This part joins a swinging plate to the inner ring of a thin ball bearing at each hinge of a leg exoskeleton. The datum is the plate's face: the plate is 2.5 mm thick, with a 24 mm hole on the axis. The bearing, 40 x 50 x 6 mm, lies from 2.5 to 8.5 mm above that face, and a loose ring, 40.1 mm inside and 42.5 mm outside, fills the 2.5 mm below it. From 8.5 mm upward there is a fixed retainer with a 47.5 mm opening, and on two of the six hinges a fixed cover at 10 mm. There a sensor, 22 mm across, dips to 6 mm above the face, and its drive needs a 21 mm bore on the axis. The actuator loads a hinge with up to 564 N radially. The maker needs 60 a year.

One shape serves all six hinges, so the sensor's bore and room are in every hub. It is turned from 6061-T6, with pilot and bearing seat cut in one chucking so that plate and bearing share an axis.

The 23.96 mm pilot enters the plate by 2.3 mm. A 42.5 mm flange, 1 mm thick, rests on the bearing's inner ring, passes the retainer with 2.5 mm all round and stays 0.5 mm under the cover.

Four screws through the plate enter M3 threads in a 3.8 mm web, on a 16.5 mm radius. The hub's 40 mm seat begins 0.2 mm above the plate, so the screws clamp plate, loose ring and bearing before hub and plate touch.

Above the web, a 37 mm recess makes room for the sensor and saves weight. It leaves a 1.5 mm wall under the bearing, which backs it up.

CAD program (build123d, mm):

```python
"""Joint hub. z = 0 is the face of the crank plate."""

import math
from build123d import *

LEAD_IN, PLAY, CLAMP_GAP = 0.3, 0.04, 0.2  # the gap lets screws clamp a bearing ring before the faces meet


def polar(radius, angle):
    return radius * math.cos(math.radians(angle)), radius * math.sin(math.radians(angle))


def circle_of(count, radius, first=0):
    return [polar(radius, first + 360 * k / count) for k in range(count)]


RING_GAP = 1.5
JOINT_BEARING = (40, 50, 6)  # 6708
RING_T = 7
HUB_PILOT_D, HUB_PILOT_H, HUB_BORE, HUB_WEB, HUB_RECESS_D, HUB_FLANGE_D, HUB_FLANGE_T = 24, 2.3, 21, 4, 37, 42.5, 1
HUB_SCREWS = circle_of(4, 16.5, 45)
HUB_SPACER_H = RING_GAP + RING_T - JOINT_BEARING[2]
UP = (0, 0, 1)
DOWN = (0, 0, -1)
BASE = (Align.CENTER, Align.CENTER, Align.MIN)


def level(points, z):
    return [(x, y, z) for x, y in points]


def holes(mouths, way, d, depth):
    with Locations(*[Plane(mouth, z_dir=way) for mouth in mouths]):
        Cylinder(d / 2, depth, align=BASE, mode=Mode.SUBTRACT)


def countersinks(mouths, way, d, depth):
    with Locations(*[Plane(mouth, z_dir=way) for mouth in mouths]):
        Cone(d / 2, d / 2 - depth, depth, align=BASE, mode=Mode.SUBTRACT)


def seats(mouths, way, d, depth):
    """Bores that fit, with their lead-in."""
    holes(mouths, way, d, depth)
    countersinks(mouths, way, d + 2 * LEAD_IN, 2 * LEAD_IN)


def step(d, z0, z1, lead=()):
    """One diameter of a turned piece; lead names the ends that are chamfered."""
    low, high = LEAD_IN * (z0 in lead), LEAD_IN * (z1 in lead)
    outline = [(0, z0), (d / 2 - low, z0), (d / 2, z0 + low), (d / 2, z1 - high), (d / 2 - high, z1), (0, z1)]
    with BuildSketch(Plane.XZ) as half:
        Polygon(*dict.fromkeys(outline), align=None)
    revolve(half.sketch, Axis.Z)


HUB_SEAT_L = HUB_SPACER_H + JOINT_BEARING[2]

top = HUB_SEAT_L + HUB_FLANGE_T
with BuildPart() as part:
    step(HUB_PILOT_D - PLAY, -HUB_PILOT_H, CLAMP_GAP, [-HUB_PILOT_H])
    step(JOINT_BEARING[0], CLAMP_GAP, HUB_SEAT_L, [CLAMP_GAP])
    step(HUB_FLANGE_D, HUB_SEAT_L, top)
    holes([(0, 0, top)], DOWN, HUB_RECESS_D, top - HUB_WEB)
    seats([(0, 0, HUB_WEB)], DOWN, HUB_BORE, HUB_WEB + HUB_PILOT_H)
    holes(level(HUB_SCREWS, 0), UP, 3, HUB_WEB)

result = part.part
```
